Design the hub of a driven or towed wheel for an indoor machine that steps along a wall in small, exact moves. A soft tyre, 150 mm over the tread and 45 wide, is moulded onto it; leave the tyre at least 6 mm thick everywhere, and don't let it creep sideways.

The shaft seat is 17 mm. Its key is 5 wide and 25 long, centred in the wheel's width, with its top 10.5 from the shaft's centre. A spacer of 22 diameter bears on the inner face and a clamping disc on the outer, 45 apart. The disc is 36 across and touches only by a raised face of 22, 1 high. Worst loads are 320 N radial and 12 N m through the key.

We use 600 a year. Another 200 wheels run free on two 17 x 35 x 10 bearings, and the same rough part should do for those.

At 800 rough parts a year a sand casting in A356 is enough, and it avoids the price of a die. The form follows from that: eight spokes, 6 thick at the middle, with 2 degrees of draft to both faces and blends of 3 at the boss and 7 at the rim.

The boss is 44 across. A 17 mm bore alone would need less, but the free wheel's 35 mm seat must still leave a wall of about 4.

The rim is turned to 122, with a raised band of 136 by 32. The tyre grips around both edges of the band, so it can't walk off, and keeps 7 mm above it.

The keyway is broached 5 wide to 10.8 from the centre and points into a spoke, where the metal is thickest. At 12 N m the key presses with 1,410 N on about 2 x 20 mm, or 35 MPa.

The part in CadQuery (millimetres):

```python
"""Wheel hub."""

import math
import cadquery as cq

WHEEL_W = 45
RIM_D, RIM_T, BOSS_D, SPOKES, SPOKE_T, HUB_DRAFT = 122, 5.5, 44, 8, 6, 2
BAND_D, BAND_W = 136, 32  # a raised band locks the tread on the rim
SPOKE_BLENDS = (3, 7)  # at the boss and at the rim
BEARING = (17, 35, 10)  # 6003-2RS
WHEEL_KEY = (5, 25, 3)
HUB_KEYWAY = 10.8


def turned(profile):
    """Revolves corners (radius, z) about z."""
    return cq.Workplane("XZ").polyline(profile).close().revolve(360, (0, 0), (0, 1))


def wheel_windows(depth):
    """The openings between the spokes, drafted both ways from the parting."""
    sketch = (
        cq.Sketch()
        .circle(RIM_D / 2 - RIM_T)
        .circle(BOSS_D / 2, mode="s")
        .parray(RIM_D / 4, 0, 360, SPOKES)
        .rect(RIM_D / 2, SPOKE_T, mode="s")
        .reset()
    )
    for r, blend in zip((BOSS_D / 2, RIM_D / 2 - RIM_T), SPOKE_BLENDS):
        sketch = (
            sketch.vertices()
            .filter(lambda corner: math.isclose(corner.Center().Length, r, abs_tol=0.01))
            .fillet(blend)
            .reset()
        )
    return (
        cq.Workplane("XY")
        .placeSketch(sketch)
        .extrude(depth, taper=-HUB_DRAFT)
        .mirror("XY", union=True)
    )


RIM_PROFILE = [(RIM_D / 2, WHEEL_W / 2), (RIM_D / 2, BAND_W / 2), (BAND_D / 2, BAND_W / 2)]
KEYED_BORE = [(BEARING[0] / 2 + 0.5, WHEEL_W / 2), (BEARING[0] / 2, WHEEL_W / 2 - 0.5)]


def hub(bore_profile):
    """Both hubs are turned from one casting."""
    half = [*bore_profile[::-1], *RIM_PROFILE]
    return turned(half + [(u, -z) for u, z in half[::-1]]).cut(wheel_windows(WHEEL_W / 2 + 1))


keyway = cq.Workplane("XY").box(HUB_KEYWAY, WHEEL_KEY[0], WHEEL_W, centered=(False, True, True))

result = hub(KEYED_BORE).cut(keyway)
```
